Under a firefighting drone, a filled hose hangs from a water elbow. This part ties the elbow to the payload hanger above it.

- Datum: the elbow's flat top, on the hose's plumb axis. There the elbow has an M8 thread, usable to 12 mm depth.
- The hanger's sheet is 2.5 mm thick. Its underside lies 82.2 mm above the datum, with a 5.5 mm hole on the same axis, reached from above.
- The hose pulls down with up to 320 N when it jerks.
- To change the payload, the crew parts the joint at the hanger with one hand tool. The joint at the elbow stays made.
- Wet surroundings.
- 100 a year.

A straight pull between two points on one axis calls for a plain rod. It is made from drawn 10 mm bar of 6061-T6, so only the ends and the two flats asked for below are machined, and it is anodised against the wet.

The lower end has an M8 thread that enters the elbow by 10 mm, with a 2 mm relief next to the shoulder so that the shoulder seats flat. The relief, 6.2 mm across, is the weakest section: 320 / 30 = 11 MPa.

The upper end is tapped M5, 11 mm deep. One screw from above clamps the hanger's sheet to the rod's end, and of this rod's two joints it is the only one to undo at a payload change; the hose module's cross tubes have eight more screws. It carries 320 / 14.2 = 23 MPa.

As drawn, the rod does not make sure that the joint at the elbow stays made. It is smooth and round, so no spanner can tighten or hold it, and undoing the M5 screw turns it the way that loosens the M8 thread. Before it is made it needs two flats, 8 mm across and 8 mm long, starting 5 mm above the shoulder. The M8 thread is then tightened by them and set with high-strength thread locker, so that it holds while the crew undoes the M5 screw with one tool.

Strength would allow a thinner rod. 10 mm leaves 2.5 mm of wall round the M5 thread and a 1 mm shoulder round the M8 one. The length between the seats is 82.2 mm, so the hanger is not bent when the screw is tightened.

The model, in CadQuery:

```python
"""Hose stay. z = 0 is its shoulder on the elbow."""

import math
import cadquery as cq


def sin(degrees):
    return math.sin(math.radians(degrees))


def cos(degrees):
    return math.cos(math.radians(degrees))


def tan(degrees):
    return math.tan(math.radians(degrees))


PITCH = {5: 0.8}  # ISO coarse thread
SPLAY = 20
LEG_Y = 114
PAD_D = 46
SKID_Z = PAD_D / 2
BRIDGE_AT = 572
MID_AT = 383
EYE = 28
BRACKET_DROP = 7
BRIDGE_Z = SKID_Z + BRIDGE_AT * cos(SPLAY) - BRACKET_DROP  # upper face
HANGER_H = 58
HANGER_T = 2.5
LANCE_X, LANCE_RISE, LANCE_REAR, LANCE_DROP = -42, 2.3, 404, 28.5  # the rear end lies this far behind the front cross tube
TAIL_L = (25, 22)
TAIL_SEAT = 22
BEND_R = 81
BEND_LEAN = math.degrees(math.asin(-LANCE_X / (2 * BEND_R)))  # its upper leg lies in the middle
ELBOW_HEAD = (-17, 30)
STAY_D = 10
STAY_THREAD = (8, 10)

MID_Z = SKID_Z + MID_AT * cos(SPLAY) - EYE * sin(SPLAY)
GRIP = cq.Location((LANCE_X, -LEG_Y, MID_Z), (1, 0, 0), -LANCE_RISE)
LANCE = GRIP * cq.Location((0, LANCE_REAR, -LANCE_DROP), (1, 0, 0), 90)  # z forward, y up
BEND = LANCE * cq.Location((0, 0, TAIL_SEAT - TAIL_L[0]), (0, 0, 1), 90 - BEND_LEAN)  # the bend turns toward its x
UPPER_LEG = cq.Vector((BEND * cq.Location((2 * BEND_R, 0, 0))).toTuple()[0])
ELBOW_RUN = UPPER_LEG.y / cos(LANCE_RISE)  # along the upper leg to the elbow's axis
ELBOW_Z = round(UPPER_LEG.z + ELBOW_RUN * sin(LANCE_RISE), 2)
STAY_L = BRIDGE_Z + HANGER_H - HANGER_T - ELBOW_Z - ELBOW_HEAD[1]
STAY_TAP = (5, 11)

r, thread, length = STAY_D / 2, STAY_THREAD[0] / 2, STAY_THREAD[1]
stay = (
    cq.Workplane("XZ")
    .polyline([(0, -length), (thread - 0.8, -length), (thread, 0.8 - length), (thread, -2), (thread - 0.9, -2), (thread - 0.9, 0), (r, 0), (r, STAY_L), (0, STAY_L)])
    .close()
    .revolve(360, (0, 0, 0), (0, 1, 0))
)

# a blind thread has its core hole 2.5 pitches deeper
d, depth = STAY_TAP
core, end = d / 2 - PITCH[d] / 2, depth + 2.5 * PITCH[d]
tapped_hole = (
    cq.Workplane("XZ", origin=(0, 0, STAY_L))
    .polyline([(0, 0.3), (d / 2, 0.3), (d / 2, -depth), (core, -depth), (core, -end), (0, -end - core * tan(20))])
    .close()
    .revolve(360, (0, 0, 0), (0, 1, 0))
)

result = stay.cut(tapped_hole)
```
